Eight arc magnets of a servo rotor need a carrier that closes their magnetic circuit, spaces them evenly and passes 0.36 N m to the shaft at up to 6,000 rpm. About the shaft's axis, the magnets are 18.2 mm long, have an inner face of 7.53 mm radius, are to be glued on, and leave parallel gaps of 1.26 mm between neighbours; the shaft's seat is 9.02 mm in diameter and ends at a 10.5 mm collar. The yearly need is 10,000, in a motor whose winding runs at about 105 °C.

The magnets turn with the core, so the flux in it hardly changes and it need not be laminated. A single piece of sintered steel will do. Its outline is the same from end to end, which suits pressing from powder, and the spacing ribs come free; milled from bar they would be eight extra cuts.

The core is 15 mm across, which leaves 0.03 mm of glue under the magnets. Eight ribs, 1.1 mm wide and 0.4 mm high, stand in the gaps with 0.08 mm a side and set the pitch while the glue cures.

Half of each magnet's flux passes sideways through the wall. The wall is 3 mm, and half a pole at the surface is 2.9 mm, so the flux is not squeezed. The bore is ground to 9 mm for 0.02 mm of interference, which needs no key. Chamfers of 0.3 mm lead it onto the shaft.

The model, in build123d:

```python
"""Rotor core. Sintered back iron, with ribs that space the magnets."""

from build123d import *

LEAD_IN = 0.3
STACK_H = 18.2
POLES = 8
CORE_D = 15
CORE_BORE = 9
RIB_W = 1.1
RIB_H = 0.4


def rims(part, *where):
    """The circular edges about the axis at each (diameter, height)."""
    return [e for e in part.edges().filter_by(GeomType.CIRCLE) for d, z in where
            if abs(2 * e.radius - d) < 0.003 and (e.arc_center - Vector(0, 0, z)).length < 0.003]


def core_outline():
    with BuildSketch() as outline:
        Circle(CORE_D / 2)
        with PolarLocations(CORE_D / 2, POLES, 180 / POLES):
            RectangleRounded(2 * RIB_H, RIB_W, RIB_H / 2)
    return outline.sketch


outline = core_outline()
with BuildPart() as core:
    extrude(outline, amount=STACK_H)
    Hole(CORE_BORE / 2)
    chamfer(rims(core, (CORE_BORE, 0), (CORE_BORE, STACK_H)), LEAD_IN)

result = core.part
```
